- Rod of a single-acting lift cylinder, 45 bore, on a stacker. It pushes the inner mast up by 1,350.
- Worst load: 140 bar on the piston, 22.3 kN of pure thrust.
- Datum: the piston's top face, where the rod begins. The piston has an M16 stud that reaches 20 into the rod.
- The mast's crown plate, 20 thick, rests on the rod's upper end at 1,477. An M16 x 45 screw comes down through it.
- The cylinder's base is screwed flat to its foot, 70 below the datum with the mast down. Near its top the tube has 5 of play all round in its strap.
- With the mast down, the gland's top is at 1,416. Its bush, seal and wiper will be chosen to suit the rod. The gland is fitted from the piston's end.
- Fitters need a way to hold the rod while they tighten screw and piston.
- Dusty halls, many lifts an hour. 400 a year.

A long rod in thrust fails by buckling, not by crushing. At full lift the piston stands in the top of the tube, which is loose sideways and so no fixed point. The length that counts runs from foot to crown: 1,477 + 1,350 + 70 = 2,897. Both its ends are screwed flat to thick plates and count as clamped. Taken as Ø35 all the way, though the tube is stiffer, it buckles at 4 × π² × 206,000 × 73,700 / 2,897² = 71 kN, three times the load. At Ø30 it would be only 1.7 times. Plain compression is 23 MPa.

Hardened shaft steel, ground and plated with 20 µm of hard chrome, gives the seals a smooth face that dust doesn't score. The bar is sawn to length, and both ends are drilled and tapped M16: 28 deep at the crown and 24 at the piston.

The lower end has a 15° cone, 0.45 deep, because the gland's seals go on over it and a sharp edge would cut them.

A Ø8 cross hole, 46 below the top, takes a tommy bar. Even with the mast down it stays 11 above the gland, so it never meets a seal, and it clears the thread's core hole below the crown.

The model, in OpenSCAD:

```openscad
// Lift rod.

$fn = 96;

PITCH = 2;  // M16, ISO 261 coarse
TAP_DRILL = 14;
CROWN_Z = 1802;
ROD_D = 35;
CYL_Z = 255;
CYL_BASE_H = 38;
PISTON_H = 32;
ROD_BAR_HOLE = [8, 46];  // diameter, distance below the top
LEAD_IN = 15;
EASE = 0.45;
eps = 0.01;

length = CROWN_Z - CYL_Z - CYL_BASE_H - PISTON_H;
r = ROD_D / 2;

// Blind threads, with the core hole three pitches deeper and the drill's point.
// Opens at z = 0 and runs up along z.
module tap(d, depth) {
    core = TAP_DRILL / 2;
    deep = depth + 3 * PITCH;
    rotate_extrude()
        polygon([
            [0, -eps],
            [d / 2, -eps],
            [d / 2, depth],
            [core, depth],
            [core, deep],
            [0, deep + core / tan(59)]
        ]);
}

difference() {
    // the gland goes on over the cone, before the piston
    rotate_extrude()
        polygon([
            [0, 0],
            [r - EASE, 0],
            [r, EASE / tan(LEAD_IN)],
            [r, length],
            [0, length]
        ]);

    // for a tommy bar; it never enters the gland
    translate([0, 0, length - ROD_BAR_HOLE[1]])
        rotate([90, 0, 0])
            cylinder(d = ROD_BAR_HOLE[0], h = ROD_D + 2 * eps, center = true);

    translate([0, 0, length])
        rotate([180, 0, 0])
            tap(16, 28);
    tap(16, 24);
}
```
